This part joins a water inlet and a powder inlet to a nozzle's front end without letting them mix. Measured from its front face, the outer front tube enters as an 89.85 mm spigot with a 3 mm O-ring at 14 mm, seats at 18 mm and has an M85 × 1.5 thread to 31 mm; an M6 screw locks it from the top at 6 mm. The inner powder tube seats at 34 mm, has a 41.85 mm journal sealed at 38.5 mm, and an M40 × 1.5 thread to 55.5 mm.

The water coupling (76 mm bore) turns on 4.76 mm balls at 162 mm, with its gasket face at 168.2 mm. The powder coupling (48 mm bore) sits on an axis that leaves the main one at 59 mm, 50 degrees down and back; its balls are 106.5 mm and its gasket face 113.4 mm along. Water reaches 10.3 bar, powder 7 bar, and the powder tube pulls forward with 5.7 kN. Outdoor use; 500 a year.

The closed water room round a powder bend calls for a casting with loose cores, so the body is sand cast in A356-T6, turned on both axes and hard anodised. The shell is 110 mm outside with 6 mm walls: 1.03 × 98 / 12 = 8.4 MPa of hoop stress.

Powder runs through a 30 mm elbow with a 25 mm bend radius and 6.5 mm walls, then widens to 36 mm in the branch. The 5.7 kN pull arrives at the elbow's socket, so a web 7 mm thick and 38 mm long ties the elbow to the shell opposite the branch.

The front bore is opened to 92 mm over its first 9 mm, then tapers to 90. The O-ring so passes the M6 hole without rubbing on its edge, and that hole stays on the dry side of the seal. Both necks are turned 0.5 mm under their couplings' bores, so only the balls bear.

The model, in CadQuery:

```python
"""Body. Its front face is at z = 0; z runs back and x runs down."""

import math

import cadquery as cq

NECK_PLAY = 0.5
RACE_W = 4.9
BODY_SET = ((6, 1), 12)
SWIVEL_GAP = 0.5
REAR = dict(length=37, depth=23.8, neck=76, bore=63, race=7)
SIDE = dict(length=28, depth=15.1, neck=48, bore=36, race=6)
BODY_D, BODY_WALL, BODY_L, BODY_CONE_Z, BODY_END_D = 110, 6, 154.5, 143, 84
BRANCH_D, BRANCH_ANGLE, BRANCH_Z, BRANCH_L = 58, 50, 59, 100
BRANCH = cq.Location((0, 0, BRANCH_Z), (0, 1, 0), BRANCH_ANGLE)
BARREL_D, WATER_D, BODY_THREAD = 90, 76, (85, 1.5)
MOUTH_L, BODY_THREAD_Z, BODY_SET_Z = 18, 31, 6  # the set screw stands on the dry side of the O-ring
POWDER_D, ELBOW_D, ELBOW_R, TAPER_Z = 30, 43, 25, (60, 80)
SOCKET_D, SOCKET_Z, SOCKET_FLOOR = 51, 34, 56
WEB_Z, WEB_L, WEB_T = 60, 38, 7  # the web shares the powder tube's pull with the elbow
BODY_CHAMFER, BODY_ROUND, BRANCH_FILLET, CORE_PRINT = 2, 8, 3, 45
JOURNAL_D = 42
TUBE_THREAD = (40, 1.5)
TUBE_TAIL = 13


def outline(corners):
    """Half of the section of a turned shape."""
    points = [(c[0] / 2, c[1]) for c in corners]
    half = cq.Sketch().polygon([*points, points[0]])
    for d, z, size in (c for c in corners if len(c) == 3):
        half.vertices(cq.selectors.NearestToPointSelector((d / 2, z, 0)))
        if size > 0:
            half.fillet(size)
        else:
            half.chamfer(-size)
        half.reset()
    return half


def turned(corners, place=cq.Location((0, 0, 0))):
    """A shape turned round the z axis of its place."""
    shape = cq.Workplane("XZ").placeSketch(outline(corners)).revolve(360, (0, 0, 0), (0, 1, 0))
    return cq.Workplane(obj=shape.val().moved(place))


def band(d1, d2, z1, z2):
    return [(d1, z1), (d2, z1), (d2, z2), (d1, z2)]


def race(s, place):
    ring = (
        cq.Workplane("XZ")
        .moveTo(s["neck"] / 2, s["race"])
        .circle(RACE_W / 2)
        .revolve(360, (0, 0, 0), (0, 1, 0))
    )
    return cq.Workplane(obj=ring.val().moved(place))


def neck(s):
    """The outside of the neck that swivel s runs on, measured from the swivel's front face."""
    return [(s["neck"] - NECK_PLAY, -SWIVEL_GAP), (s["neck"] - NECK_PLAY, s["length"] - s["depth"], -0.5)]


REAR_SEAT = cq.Location((0, 0, BODY_L + SWIVEL_GAP))
SIDE_SEAT = BRANCH * cq.Location((0, 0, BRANCH_L + SWIVEL_GAP))
BODY_BORE = [(BARREL_D + 2, 0), (BARREL_D + 2, BODY_SET_Z + 3.2), (BARREL_D, BODY_SET_Z + 5.5),
             (BARREL_D, MOUTH_L), (BODY_THREAD[0], MOUTH_L)]
SOCKET_BORE = [(JOURNAL_D + 1.8, SOCKET_Z), (JOURNAL_D, SOCKET_Z + 2), (JOURNAL_D, SOCKET_FLOOR - TUBE_TAIL + 1),
               (TUBE_THREAD[0], SOCKET_FLOOR - TUBE_TAIL + 2), (TUBE_THREAD[0], SOCKET_FLOOR)]
SOCKET_RELIEF = (TUBE_THREAD[0] + 0.4, SOCKET_FLOOR - 2.5, SOCKET_FLOOR)


def along_branch(length):
    """A point on the branch's axis, in the XZ plane."""
    angle = math.radians(BRANCH_ANGLE)
    return (length * math.sin(angle), BRANCH_Z + length * math.cos(angle))


def elbow(d, front, end):
    """A round bend from the nozzle's axis into the branch."""
    tangent = ELBOW_R * math.tan(math.radians(BRANCH_ANGLE / 2))
    path = (
        cq.Workplane("XZ")
        .moveTo(0, front)
        .lineTo(0, BRANCH_Z - tangent)
        .tangentArcPoint(along_branch(tangent), relative=False)
        .lineTo(*along_branch(end))
        .wire()
    )
    return cq.Workplane("XY", origin=(0, 0, front)).circle(d / 2).sweep(path, transition="transformed")


def body_outside():
    shell = turned(
        [(0, 0), (BODY_D, 0, -BODY_CHAMFER), (BODY_D, BODY_CONE_Z, BODY_ROUND), (BODY_END_D, BODY_L), (0, BODY_L)],
        cq.Location((0, 0, 0), (0, 0, 1), 180),
    )
    branch = cq.Workplane("XY").cylinder(BRANCH_L, BRANCH_D / 2, centered=(True, True, False))
    return (
        shell.union(cq.Workplane(obj=branch.val().moved(BRANCH)))
        .edges()
        .filter(lambda e: e.geomType() == "BSPLINE")
        .fillet(BRANCH_FILLET)
    )


def water_room():
    """The cored room round the powder elbow."""
    room_d, mouth_d = BODY_D - 2 * BODY_WALL, BODY_THREAD[0]
    room = turned(
        [(0, -CORE_PRINT), (mouth_d, -CORE_PRINT), (mouth_d, BODY_THREAD_Z),
         (room_d, BODY_THREAD_Z + (room_d - mouth_d) / 2, 6), (room_d, BODY_CONE_Z - 4, 8),
         (REAR["bore"], BODY_L, 6), (REAR["bore"], BODY_L + CORE_PRINT), (0, BODY_L + CORE_PRINT)],
        cq.Location((0, 0, 0), (0, 0, 1), 90),
    )
    room = (
        room.cut(elbow(ELBOW_D, SOCKET_Z, BRANCH_L))
        .edges()
        .filter(lambda e: e.geomType() == "BSPLINE")
        .fillet(BRANCH_FILLET)
    )
    socket = turned([(0, SOCKET_Z), (SOCKET_D, SOCKET_Z), (SOCKET_D, SOCKET_FLOOR + 2, 6),
                     (POWDER_D, SOCKET_FLOOR + 13), (0, SOCKET_FLOOR + 13)])
    web = cq.Workplane("YZ").center(0, WEB_Z).slot2D(WEB_L, WEB_T, 90).extrude(-BODY_D)

    # round both ends of the web, but not the lines that run along it
    y, z = WEB_T / 2 + 0.1, WEB_L / 2 + 0.1
    web_box = cq.selectors.BoxSelector((-BODY_D / 2, -y, WEB_Z - z), (0, y, WEB_Z + z), boundingbox=True)
    return (
        room.cut(socket)
        .cut(web)
        .edges(web_box)
        .filter(lambda e: e.BoundingBox().zlen > 0.1)
        .fillet(BRANCH_FILLET)
    )


def powder_room():
    """The cored powder passage."""
    taper = turned(
        [(0, TAPER_Z[0]), *zip((POWDER_D, SIDE["bore"]), TAPER_Z),
         (SIDE["bore"], BRANCH_L + CORE_PRINT), (0, BRANCH_L + CORE_PRINT)],
        BRANCH,
    )
    return elbow(POWDER_D, 0, TAPER_Z[0]).union(taper)


body = body_outside()
for seat, s in ((REAR_SEAT, REAR), (SIDE_SEAT, SIDE)):
    body = body.union(turned([(0, -SWIVEL_GAP), *neck(s), (0, s["length"] - s["depth"])], seat))
    body = body.cut(race(s, seat))

set_screw = (
    cq.Workplane("YZ", origin=(-WATER_D / 2, 0, BODY_SET_Z))
    .circle(BODY_SET[0][0] / 2)
    .extrude(-BODY_D)
)

result = (
    body.cut(water_room())
    .cut(powder_room())
    .cut(turned([(0, 0), *BODY_BORE, (0, MOUTH_L)]))
    .cut(turned([(0, SOCKET_Z), *SOCKET_BORE, (0, SOCKET_FLOOR)]))
    .cut(turned(band(0, *SOCKET_RELIEF)))
    .cut(set_screw)
)
```
